We need the cover that closes a pool cleaner's underside and leads water onto its turbine; 30,000 a year. Datum is the turbine axis, y rearward, z up, x from the body's middle.

- Turbine: centred at x −16, 52 wide, vane tips at radius 31.7, end discs at radius 36. The front vanes must move up, with at least 0.08 N m from 6 m³/h at 0.3 bar. Stones of 8 mm pass.
- Chassis: underside at z −30, side walls 168.5 apart, chamber opening 53.2 wide with its front wall at y −46.1. Bosses for two 2.9 × 9.5 tapping screws at x ±53, y 0. Over the cover's side bays it has pockets with air vents in their roofs: 3 mm at x 75, y 7 and 5 mm at x −70, y −27.
- Rollers: 39 across, at y −31 and 46, z −63. Pool floor at z −82.5.
- Hold a soft lip's foot (y −46 to −38, z −30 to −26) against the front wall. Close the latch's pivot seats from below at y −53, x ±19.5 to ±23.

Any hollow must flood and drain.

The water has to arrive as a jet, off centre. A 28 × 12 mm nozzle gives 5 m/s and 8 N. Leaning 30° and aimed 19 mm ahead of the axis, it brings 0.16 N m at standstill, twice the need. The channel floor has a radius of 44.5 mm, 12.8 mm clear of the vanes and 8.5 mm clear of the end discs, so an 8 mm stone that enters can leave. The 12 mm nozzle also lets in larger ones, and those over 8.5 mm can wedge at the discs.

Two cross walls, one beside each roller row, keep the suction at the floor. They end at z −73, which leaves 9.5 mm for an 8 mm stone.

It is moulded in ABS with a 2.2 mm floor. Two cores meet inside the leaning nozzle at 3.5°, and a slide cores the rear of the chamber's floor. The belly lies about 17 mm below the chassis, so the screws sit in wells and short ones reach. A small ridge holds the lip's foot with about 0.1 mm of play, two ears close the latch seats, and each side bay has a 5 mm drain, while its air leaves through the chassis's vents.

CAD program (CadQuery, mm):

```python
"""Bottom cover."""

import math

import cadquery as cq

WALL = 2.4
RIB = 2.0
DRAFT = 0.7  # degrees
SHUT_OFF = 3.5  # degrees, where the mould's halves shut on each other
CORNER, TIGHT_CORNER = WALL / 2, WALL / 4  # inside corners: between walls; at ribs, or where a neighbour runs close
GAP = 0.3  # between pieces that pass each other
BODY_HALF = 87
NOSE_R = 30  # also the depth of the chassis below the axis
SKIRT_Z = -73
LATCH_SIDE = [(19, -14), (18.2, 10), (17.6, 31), (18.6, 39), (21.5, 45.5), (27, 52), (36, 59)]  # half width, height
LATCH_PIVOT = (-53, -27.8)
TRUNNION_R, TRUNNION_END = 2, 23
TURBINE_X = -16  # the turbine stands right of the middle
ROLLER_R = 19.5
ROLLER_YS = (-31, 46)  # the front and the rear row, one each side of the inlet
PAN = 2.2
PAN_FRONT, PAN_REAR = -49, 29
CHANNEL_R = 44.5
INLET, INLET_LEAN, INLET_ARM, INLET_MOUTH = (28, 12), 30, 19, -52.5  # 6 m3/h at 5 m/s: 8 N on that arm, or 0.16 N m
INLET_PARTING_Y, INLET_PARTING_Z = 5.5, -47.5  # where the two cores of the nozzle meet
PAN_SCREW_X = 53
PAN_DRAIN_D, PAN_DRAIN_X, PAN_DRAIN_Y = 5, 70, 12  # each bay floods and drains through its floor
VANE_R = 32
CHAMBER_R = 37.5
CHAMBER_HALF = 27
FLAP_HEEL = (-38, -26)
SCREW_D = 2.9
BOSS_R = 3.2
FLOOR_Z = -NOSE_R
SIDES = (1, -1)


def lean(length, draft=DRAFT):
    """What a drafted face gives way over that length."""
    return abs(length) * math.tan(math.radians(draft))


def about(middle, half):
    return middle - half, middle + half


def block(xs, ys, zs, draft=DRAFT):
    """A box that is true to size at zs[0] and narrows toward zs[1]; a negative draft widens it."""
    (x0, x1), (y0, y1), high = sorted(xs), sorted(ys), zs[1] - zs[0]
    give, up = lean(high, draft), 1 if high > 0 else -1
    base = cq.Plane(origin=(x0, y1 if up > 0 else y0, zs[0]), xDir=(1, 0, 0), normal=(0, -up, 0))
    return cq.Workplane(base).wedge(
        x1 - x0, abs(high), y1 - y0, give, give, x1 - x0 - give, y1 - y0 - give, centered=False
    )


def post(r, zs, x=0, y=0, draft=DRAFT):
    """An upright round of radius r at zs[0] that narrows toward zs[1]."""
    high = zs[1] - zs[0]
    return cq.Solid.makeCone(r, r - lean(high, draft), abs(high), cq.Vector(x, y, zs[0]), cq.Vector(0, 0, high))


def tilt(part, angle):
    """Turn a part about the turbine's axis."""
    return part.rotate((0, 0, 0), (1, 0, 0), angle)


def inlet(way):
    """The front (-1) or rear (1) half of the nozzle's bore. It aims the water at the vanes ahead of the shaft."""
    wide, narrow = INLET
    bore = tilt(block(about(TURBINE_X, wide), about(-INLET_ARM, narrow / 2), (INLET_MOUTH - 1, -VANE_R), 0), INLET_LEAN)
    zs = (FLOOR_Z, 2 * FLOOR_Z)[::way]
    half = tilt(block(about(TURBINE_X, wide), (0, way * wide), about(0, wide), 0), -SHUT_OFF)
    half = half.translate((0, INLET_PARTING_Y, INLET_PARTING_Z))
    return bore.intersect(block(about(TURBINE_X, wide / 2), about(INLET_PARTING_Y, wide), zs, -DRAFT)).intersect(half)


def pan_troughs():
    """The floor of the turbine chamber, and a bay on each side of it."""
    half, rear = BODY_HALF - WALL - 2 * GAP - PAN, ROLLER_YS[1] - ROLLER_R - GAP - WALL
    bays = [
        ((-half, TURBINE_X - CHAMBER_HALF - PAN + GAP), rear),
        (about(TURBINE_X, CHAMBER_HALF - GAP), INLET_PARTING_Y + 0.2),
        ((TURBINE_X + CHAMBER_HALF + PAN - GAP, half), rear),
    ]
    zs = (FLAP_HEEL[1] + 1, -CHANNEL_R - 1)
    channel = (
        cq.Workplane("YZ", origin=(-BODY_HALF, 0, 0))
        .moveTo(-CHANNEL_R, 0)
        .threePointArc((-0.6 * CHANNEL_R, -0.8 * CHANNEL_R), (0, -CHANNEL_R))
        .lineTo(CHANNEL_R, -CHANNEL_R)
        .lineTo(CHANNEL_R, 0)
        .close()
        .extrude(2 * BODY_HALF)
    )
    troughs = cq.Workplane()
    for xs, end in bays:
        # The floor runs smoothly from round to flat at y = 0.
        troughs.add(
            channel.intersect(block(xs, (-CHANNEL_R, end), zs))
            .edges("not >Z")
            .filter(lambda edge: abs(edge.Center().y) > GAP)
            .fillet(CORNER)
        )
    chamber = (
        cq.Workplane("YZ", origin=(-BODY_HALF, 0, 0))
        .circle(CHAMBER_R)
        .extrude(2 * BODY_HALF)
        .intersect(block(bays[1][0], (-CHAMBER_R, CHAMBER_R), zs))
        .edges("not >Z")
        .fillet(CORNER)
    )
    return troughs.add(chamber)


def pan_window():
    """It cores the rear of the chamber's floor from behind."""
    window = block(
        about(TURBINE_X, CHAMBER_HALF - 2 * GAP),
        (PAN + GAP - FLOOR_Z, CHANNEL_R - GAP),
        (INLET_PARTING_Y + WALL, 2 * PAN_REAR),
        -DRAFT,
    )
    spout = block(
        about(TURBINE_X, INLET[0] / 2 + PAN),
        (-CHANNEL_R, INLET[1] / 2 + PAN - INLET_ARM),
        (2 * INLET_MOUTH, 0),
        0,
    )
    chamber = cq.Workplane("YZ", origin=(TURBINE_X - 40, 0, 0)).circle(CHAMBER_R + PAN).extrude(80)
    return tilt(window, -90).cut(chamber).edges("not >Y").fillet(TIGHT_CORNER).cut(tilt(spout, INLET_LEAN))


def make_bottom_cover():
    """Two cross walls with the inlet nozzle between them."""
    under, belly_r, half = FLOOR_Z - PAN, CHANNEL_R + PAN, BODY_HALF - WALL - 2 * GAP
    front, rear = ROLLER_YS[0] + ROLLER_R + GAP, ROLLER_YS[1] - ROLLER_R - GAP
    lower, upper = about(-INLET_ARM, INLET[1] / 2)

    cover = (
        cq.Workplane("YZ", origin=(-half - 1, 0, 0))
        .moveTo(-((belly_r**2 - under**2) ** 0.5), under)
        .threePointArc((-0.6 * belly_r, -0.8 * belly_r), (0, -belly_r))
        .lineTo(rear - 1, -belly_r)
        .lineTo(rear - 1, under)
        .lineTo(PAN_REAR, under)
        .lineTo(PAN_REAR, FLOOR_Z)
        .lineTo(PAN_FRONT, FLOOR_Z)
        .lineTo(PAN_FRONT, under)
        .close()
        .extrude(2 * (half + 1))
        .union(block(about(0, half + 1), (front, front + WALL), (2 - CHANNEL_R, SKIRT_Z)))
        .union(block(about(0, half + 1), (rear - WALL - GAP, rear + 0.1), (FLOOR_Z, SKIRT_Z)))
    )
    # The long inside corners, ahead of the belly's lowest line and behind it.
    ahead = cq.selectors.BoxSelector((-1, PAN_FRONT + 1, -belly_r - 1), (1, -1, under + 1))
    behind = cq.selectors.BoxSelector((-1, 1, -belly_r - 1), (1, rear + 1, under + 1))
    cover = cover.edges(ahead + behind).fillet(CORNER)
    cover = cover.intersect(block(about(0, half), (-60, 60), (FLOOR_Z, SKIRT_Z - 1)))
    # Its ends clear the rounds at the chassis's side walls.
    cover = cover.faces(">Z").edges("|Y").chamfer(PAN / 2 - 0.1)

    c, s = math.cos(math.radians(INLET_LEAN)), math.sin(math.radians(INLET_LEAN))
    root, chin, lip = [
        (y * c - z * s, y * s + z * c)
        for y, z in ((lower - PAN, 1 - CHAMBER_R), (lower - PAN, INLET_MOUTH), (upper + 1, INLET_MOUTH))
    ]
    spout = (
        cq.Workplane("YZ", origin=(TURBINE_X - INLET[0], 0, 0))
        .polyline([root, chin, lip, (lip[0] + 0.1, root[1])])
        .close()
        .extrude(2 * INLET[0])
        .intersect(block(about(TURBINE_X, INLET[0] / 2 + WALL + GAP), (-60, 60), (-CHANNEL_R, SKIRT_Z)))
    )
    spout_root = cq.selectors.BoxSelector((TURBINE_X - 18, -6, -47), (TURBINE_X + 18, 17, -46))
    cover = cover.union(spout).edges(spout_root).fillet(CORNER)

    # This ridge holds the soft lip's foot against the chamber's front wall.
    cover = cover.union(block(about(TURBINE_X, CHAMBER_HALF - 0.7), (FLAP_HEEL[0], -VANE_R), (FLOOR_Z, FLAP_HEEL[1])))
    cover = cover.cut(pan_troughs().add(inlet(-1)).add(inlet(1)).add(pan_window()))

    for side in SIDES:
        x = side * PAN_SCREW_X
        post_root = cq.selectors.BoxSelector((x - 5, -5, -45), (x + 5, 5, -44))
        cover = (
            cover.union(post(BOSS_R + 0.5 + RIB, (-CHANNEL_R - 1, FLOOR_Z), x))
            .edges(post_root)
            .fillet(TIGHT_CORNER)
            .cut(post(BOSS_R + 0.5, (-belly_r - 1, under), x))
            .cut(cq.Workplane(origin=(x, 0, under - 1)).circle(SCREW_D / 2 + 0.2).extrude(PAN + 2))
            .cut(post(PAN_DRAIN_D / 2, (GAP - CHANNEL_R, -belly_r - 1), side * PAN_DRAIN_X, PAN_DRAIN_Y, -SHUT_OFF))
        )
        # An ear closes each seat of the latch.
        tip = LATCH_PIVOT[0] - TRUNNION_R
        inner, outer = LATCH_SIDE[0][0] + 0.5, TRUNNION_END + 2 * RIB
        ear = (
            cq.Workplane("YZ", origin=(side * inner, 0, 0))
            .polyline([(tip, FLOOR_Z), (tip, FLOOR_Z - PAN / 2), (PAN_FRONT + 1, under), (PAN_FRONT + 1, FLOOR_Z)])
            .close()
            .extrude(side * (outer - inner))
        )
        cover = cover.union(ear)
    return cover


result = make_bottom_cover()
```
